On the moving head of a pick and place unit, a hose brings two 4 mm air tubes and one cable. They must end in two M5 air fittings and two M8 x 1 sensor sockets facing forward.

Datum: the box's lower edge at the bracket, x 0 at the arm's bolt pattern; y away from the bracket, z up. The bracket is 82 mm long, x −39 to 43, with M4 threads at x ±10, z 10.

The hose holder sits on top, centred on x 0, y 32. It covers 52 x 62 mm, needs a 30 mm opening, and has M4 screws at x ±22 and y ±27 from its centre.

Inside goes a board, 58 x 35 mm, on M3 spacers 8 mm tall at (x, z) −15/53, 35/53 and 33/27. Its plugs must be reachable in service.

The head accelerates at up to 130 m/s². 150 a year.

The box needs threads on four sides and one large opening. At 150 a year I mill it to 82 x 78 x 77 mm from a slightly larger sawn block of 6061, and hollow it from the side away from the bracket. A lid there opens the whole room, 70 x 63 mm, to the board and its plugs.

Walls differ with their work. The front is 9 mm thick for the M8 and M5 threads. The top is 10 mm, so that the holder's M4 holes stay closed. Their threads are 7 mm deep and their core holes 8.4 mm, because the point of a 3.3 mm drill goes 1 mm deeper than the flat floor drawn here. That leaves 0.6 mm under the point; threads of 7.5 mm, with core holes of 8.9 mm, would leave only 0.1 mm. The holder's screws reach only 6 mm in. The back and floor are 4 mm, the rear 3 mm.

The room's corners have a 9 mm radius. A long cutter can then reach 74 mm down, and the corners keep metal for the lid's M3 threads. The sensor sockets sit above and the air fittings below, further apart, so plugs and tubes do not cross. Two small M3 threads in the front are spare.

CAD program (build123d, mm):

```python
"""Head box. The distributor: the hose comes in from above, air and signals leave at the front."""

from build123d import *

FRONT = (-1, 0, 0)
NEAR = (0, -1, 0)
FAR = (0, 1, 0)
UP = (0, 0, 1)


def pair(middle, half):
    return middle - half, middle + half


def grid(us, vs):
    return [(u, v) for u in us for v in vs]


def at_x(x, points):
    return [(x, y, z) for y, z in points]


def at_y(y, points):
    return [(x, y, z) for x, z in points]


PITCH = {2: 0.4, 3: 0.5, 4: 0.7, 5: 0.8, 6: 1, 8: 1.25}
CLEAR = {2: 2.4, 3: 3.4, 4: 4.5, 5: 5.5, 6: 6.6, 8: 9}
LEAD_IN = 0.4
HEAD_BOARD_AT = (10, 40)
HEAD_BOARD_HOLES = [(-25, -13), (25, -13), (23, 13)]
HEAD_SIDES = (-39, 43)
BOX_W = 78
BOX_H = 77
BOX_WALL, ROOM_X, ROOM_Z, ROOM_R = 4, (-30, 40), (4, 67), 9
BOX_SCREWS = grid(pair(0, 10), [10])
LID_SCREWS = grid((HEAD_SIDES[0] + 4, HEAD_SIDES[1] - 3.5), (3.5, BOX_H - 4))
SENSOR_PORTS, AIR_PORTS = grid(pair(41, 10.5), [54]), grid(pair(41, 21.5), [22])  # M8 x 1, M5
BOX_HOSE, BOX_SPARE_THREADS = (0, 32), grid([21], (4, 68))
HOLDER_SCREWS = grid(pair(0, 22), pair(0, 27))
HOSE_WAY_D = 30


def stood(point, way, along=None):
    """A place whose z points the given way, and whose x runs along."""
    return Location(Plane(point, x_dir=along, z_dir=way))


def seats(points, way, on=Pos(), along=None):
    return [on * stood(point, way, along) for point in points]


HEAD_BOARD_POSTS = [(HEAD_BOARD_AT[0] + u, HEAD_BOARD_AT[1] - v) for u, v in HEAD_BOARD_HOLES]
FROM_TOP = (Align.CENTER, Align.CENTER, Align.MAX)


def block(xs, ys, zs, mode=Mode.ADD):
    with Locations(tuple(sum(ends) / 2 for ends in (xs, ys, zs))):
        Box(*(abs(ends[1] - ends[0]) for ends in (xs, ys, zs)), mode=mode)


def rounded(plane, us, vs, radius):
    with BuildSketch(plane) as outline:
        with Locations((sum(us) / 2, sum(vs) / 2)):
            RectangleRounded(us[1] - us[0], vs[1] - vs[0], radius)
    return outline.sketch


def side_pocket(xs, zs, ys, radius):
    extrude(rounded(Plane.XZ.offset(-min(ys)), xs, zs, radius), abs(ys[1] - ys[0]), dir=FAR, mode=Mode.SUBTRACT)


def drilled(points, way, d, depth):
    """Holes into the face that looks the given way."""
    with Locations(*seats(points, way)):
        Cylinder(d / 2, depth, align=FROM_TOP, mode=Mode.SUBTRACT)


def sunk(points, way, d, mouth):
    with Locations(*seats(points, way)):
        Cone(d / 2, mouth / 2, (mouth - d) / 2, align=FROM_TOP, mode=Mode.SUBTRACT)


def pointed(points, way, d, depth):
    """Blind holes that end in the drill's point."""
    drilled(points, way, d, depth)
    with Locations(*[seat * Pos(0, 0, -depth) for seat in seats(points, way)]):
        Cone(0, d / 2, 0.3 * d, align=FROM_TOP, mode=Mode.SUBTRACT)


def tapped(points, way, size, depth):
    """Blind threads; the core hole goes two pitches deeper."""
    drilled(points, way, size, depth)
    drilled(points, way, size - PITCH[size], depth + 2 * PITCH[size])


def reamed(points, way, d, depth, blind=False):
    drilled(points, way, d, depth)
    sunk(points, way, d, d + 2 * LEAD_IN)
    if blind:
        pointed(points, way, round(d) - 0.2, depth + 0.5)


with BuildPart() as box:
    block(HEAD_SIDES, (0, BOX_W), (0, BOX_H))
    side_pocket(ROOM_X, ROOM_Z, (BOX_WALL, BOX_W), ROOM_R)
    reamed([(*BOX_HOSE, BOX_H)], UP, HOSE_WAY_D, BOX_H - ROOM_Z[1])
    tapped([(BOX_HOSE[0] + x, BOX_HOSE[1] + y, BOX_H) for x, y in HOLDER_SCREWS], UP, 4, 7)  # the drill's point leaves 0.6 of the top
    drilled(at_x(HEAD_SIDES[0], SENSOR_PORTS), FRONT, 8, ROOM_X[0] - HEAD_SIDES[0])
    drilled(at_x(HEAD_SIDES[0], AIR_PORTS), FRONT, 5, ROOM_X[0] - HEAD_SIDES[0])
    tapped(at_x(HEAD_SIDES[0], BOX_SPARE_THREADS), FRONT, 3, 5)
    drilled(at_y(0, BOX_SCREWS), NEAR, CLEAR[4], BOX_WALL)
    drilled(at_y(0, HEAD_BOARD_POSTS), NEAR, 3, BOX_WALL)
    tapped(at_y(BOX_W, LID_SCREWS), FAR, 3, 8)

result = box.part
```
